- Job: one jaw of a vacuum flange clamp. It also guides the opposing hook bolt and stops it turning.
- Datum: the bolt axis and the plane where an 18 mm washer presses. Depths run from that plane toward the other jaw.
- Flange: groove floor at depth 10.5 mm; groove 2 deep, 5 wide, starting 2.5 inside the rim. Rims of 95 to 290 mm diameter lie 7.73 to 7.93 from the axis, down to depth 36.4.
- Bolt: 10 mm stud, flaring to 11.1 at its shoulder. Shank 12 wide; half-round back 6.75 behind the axis, straight from depth 29.4 to 40.9 when clamped. Shoulder at depth 18.4 when clamped; it must be able to reach 12.
- Load: 7 kN in the groove, 12.6 off the axis.
- Room: 12 mm behind the axis.
- Cleanroom air, alcohol, 150 °C bake.
- 20,000 a year.

The load's offset makes a couple of 7 × 12.6 = 88 N m, so the body needs a long hold on the bolt. It is about 42.5 mm long: an 11.5 mm end wall, then a channel. The stud bears in the wall's 10.2 mm hole and the shank near the channel's tail, some 32 mm apart, which keeps the side load to 2.8 kN.

The channel is 12.4 mm wide, so the shank slides but can't turn. Its 2.8 mm walls slope down toward the tail, where bending is least.

The claw is 18 wide and 8 thick: 7,000 × 4.3 / 192 = 157 MPa where its root fillet ends. The channel root is weaker and yields locally on first tightening. The lip's inside is curved to R45 to follow the groove of the smallest flange.

Investment casting forms the channel and the hole's lead-in. Only the washer seat and the hole are cut, in one set-up. Bare 304 stainless has no coating to shed.

CAD program (CadQuery, mm):

```python
"""Claw body."""

from math import degrees, radians, sqrt, tan
import cadquery as cq

ROOT_R = 0.8  # cast inside corners
LIP_X, CLAW_X = 10.5, 14.8  # from the axis to the inside and outside of the lips
LIP_H, LIP_R, CLAW_R = 2.5, 0.7, 5
GROOVE_R = 45  # the lips' insides follow the groove's outer wall on the smallest flange
RIM_X = 7.5  # from the axis to the pads that stop against the flanges' rims
BODY_W, BODY_BACK, BODY_L, BODY_EDGE_R = 18, 9.5, 43, 0.6
CLAW_T = 8
END_WALL = 11.5
WALL_X, WALL_SLOPE = 6.7, 11
GUSSET_L, GUSSET_R = 1.2, 3  # the walls sweep up into the pad
TAIL_ANGLE, TAIL_R = 20, 1.5
BEVEL_X, BEVEL_ANGLE, BEVEL_R = LIP_X, 20, 1
CHANNEL_W, CHANNEL_EDGE_R = 12.4, 0.4
FLOOR_X = 6.8  # behind the axis
HOLE_D, HOLE_CHAMFER = 10.2, 0.3  # guides the stud at every gap
MOUTH_D, MOUTH_L, MOUTH_ANGLE = 11.4, 2, 30  # cast lead-in on the channel's side of the hole


def nearest(x, y):
    return cq.selectors.NearestToPointSelector((x, y, 0))


def sharp_edges(body):
    faces = [(face, face.Edges()) for face in body.faces().vals()]

    def is_sharp(edge):
        middle = edge.positionAt(0.5)
        normals = [
            face.normalAt(middle)
            for face, edges in faces
            if any(edge.isSame(other) for other in edges)
        ]
        return degrees(normals[0].getAngle(normals[-1])) > 25

    return body.edges().filter(is_sharp)


def round_backed(plane, width, back, front):
    """A section from x = -back, where it is half round, to x = front."""
    return (
        plane.moveTo(width / 2 - back, width / 2)
        .threePointArc((-back, 0), (width / 2 - back, -width / 2))
        .lineTo(front, -width / 2)
        .lineTo(front, width / 2)
        .close()
    )


def lip_plan(plane, width):
    """A lip as the groove's floor sees it."""
    end_x = LIP_X + GROOVE_R - sqrt(GROOVE_R**2 - (width / 2) ** 2)
    return (
        plane.moveTo(end_x, width / 2)
        .threePointArc((LIP_X, 0), (end_x, -width / 2))
        .lineTo(CLAW_X, -width / 2)
        .lineTo(CLAW_X, width / 2)
        .close()
    )


def body_casting():
    """The body before its hole is drilled."""
    back = -BODY_W
    pad = [(RIM_X, -END_WALL + ROOT_R), (RIM_X, -CLAW_T)]
    gusset = (WALL_X, pad[0][1] - GUSSET_L)
    tail = (WALL_X - (BODY_L + gusset[1]) * tan(radians(WALL_SLOPE)), -BODY_L)
    tail_back = (back, -BODY_L + (tail[0] - back) * tan(radians(TAIL_ANGLE)))

    side = cq.Sketch().polygon(
        [(back, 0), tail_back, tail, gusset, *pad, (CLAW_X, -CLAW_T), (CLAW_X, 0), (back, 0)]
    )
    for corner, radius in (
        ((CLAW_X, 0), CLAW_R),
        (tail, TAIL_R),
        (gusset, GUSSET_R),
        (pad[0], ROOT_R),
        (pad[1], ROOT_R),
    ):
        side = side.reset().vertices(nearest(*corner)).fillet(radius)
    side = side.reset()
    body = (
        cq.Workplane("XY")
        .workplane(offset=-BODY_W / 2 - 1)
        .placeSketch(side)
        .extrude(BODY_W + 2)
    )

    lip = lip_plan(cq.Workplane("XZ").workplane(offset=CLAW_T), BODY_W + 2).extrude(LIP_H)
    body = body.union(lip)
    body = body.edges(nearest(LIP_X, -CLAW_T)).fillet(ROOT_R)
    body = body.edges(nearest(CLAW_X, -CLAW_T - LIP_H)).fillet(LIP_R)

    # round back, bevelled claw
    plane = cq.Workplane("XZ").workplane(offset=-BODY_L)
    bevel_end = BODY_W / 2 - CLAW_X * tan(radians(BEVEL_ANGLE))
    bevel = (
        plane.polyline(
            [
                (BEVEL_X, -BODY_W / 2),
                (BEVEL_X + CLAW_X, -bevel_end),
                (BEVEL_X + CLAW_X, bevel_end),
                (BEVEL_X, BODY_W / 2),
            ]
        )
        .close()
        .extrude(2 * BODY_L)
    )
    section = (
        round_backed(plane, BODY_W, BODY_BACK, BEVEL_X)
        .extrude(2 * BODY_L)
        .union(bevel)
        .edges("|Y")
        .edges(">>X[-2]")
        .fillet(BEVEL_R)
    )
    body = body.intersect(section)
    body = sharp_edges(body).fillet(BODY_EDGE_R)

    # channel; its floor bears the bolt's back
    channel = round_backed(
        cq.Workplane("XZ").workplane(offset=END_WALL), CHANNEL_W, FLOOR_X, RIM_X
    ).extrude(BODY_L)
    body = body.cut(channel)
    body = body.faces(nearest(0, -END_WALL)).edges("not |Z").fillet(CHANNEL_EDGE_R)
    body = sharp_edges(body).fillet(CHANNEL_EDGE_R)

    mouth = cq.Solid.makeCone(
        MOUTH_D / 2,
        MOUTH_D / 2 - MOUTH_L * tan(radians(MOUTH_ANGLE)),
        MOUTH_L,
        cq.Vector(0, -END_WALL, 0),
        cq.Vector(0, 1, 0),
    )
    return body.cut(cq.Workplane(obj=mouth))


result = (
    body_casting()
    .copyWorkplane(cq.Workplane("ZX"))
    .cskHole(HOLE_D, HOLE_D + 2 * HOLE_CHAMFER, 90)
)
```
